- Stiffens the top of a welded steel fixture table from below.
- Datum: the top plate's underside, midway between the two long sides.
- Top plate: 19.5 mm thick, with 28 mm holes on 100 mm centres. The piece stands midway between two rows of holes.
- Long sides: inner faces 960 mm apart. Each has a 28 mm hole in line with the piece, its centre 80.5 mm down. Clamping bolts put through it stick out 12 mm inside.
- Clamping bolts also come through the top plate on both sides of the piece.
- Load: up to 250 kg, which may stand over a single piece.
- Needed: 480 a year, four to a table.

Without support, a 300 mm strip of the top would sag more than 1 mm under 250 kg across 960 mm. An upright rib of 12 x 120 mm cuts that to little over a tenth, and sees 2,450 × 960 / 4 / 28,800 = 20 MPa in the middle. It is laser cut from S355, like a plain web, and welded in.

At 12 mm thick it keeps 30 mm from the nearest holes in the top, so the bolts there stay free. The ends are only 60 mm deep, which stops them above the hole in the side. From there the lower edge slopes down to full depth over 120 mm. At the hole's upper edge it already stands 13 mm off the side, just clear of a bolt's end. The upper corners are cut off by 12 mm to clear the table's inside corner.

The model, in FreeCAD:

```python
"""Table rib, drawn lying flat: x runs from side to side from the middle, y up from the top plate's underside, and z through the thickness from one face."""

import FreeCAD as App
import Part
from FreeCAD import Vector

TABLE_D = 1000
TABLE_T = 20
RIB_T = 12
RIB_H = 120

half = TABLE_D / 2 - TABLE_T
points = [(12 - half, 0), (half - 12, 0), (half, -12), (half, -60), (half - 120, -RIB_H), (120 - half, -RIB_H), (-half, -60), (-half, -12)]
outline = Part.makePolygon([Vector(x, y, 0) for x, y in points + points[:1]])
rib = Part.Face(outline).extrude(Vector(0, 0, RIB_T))

result = rib
Part.show(result)
```
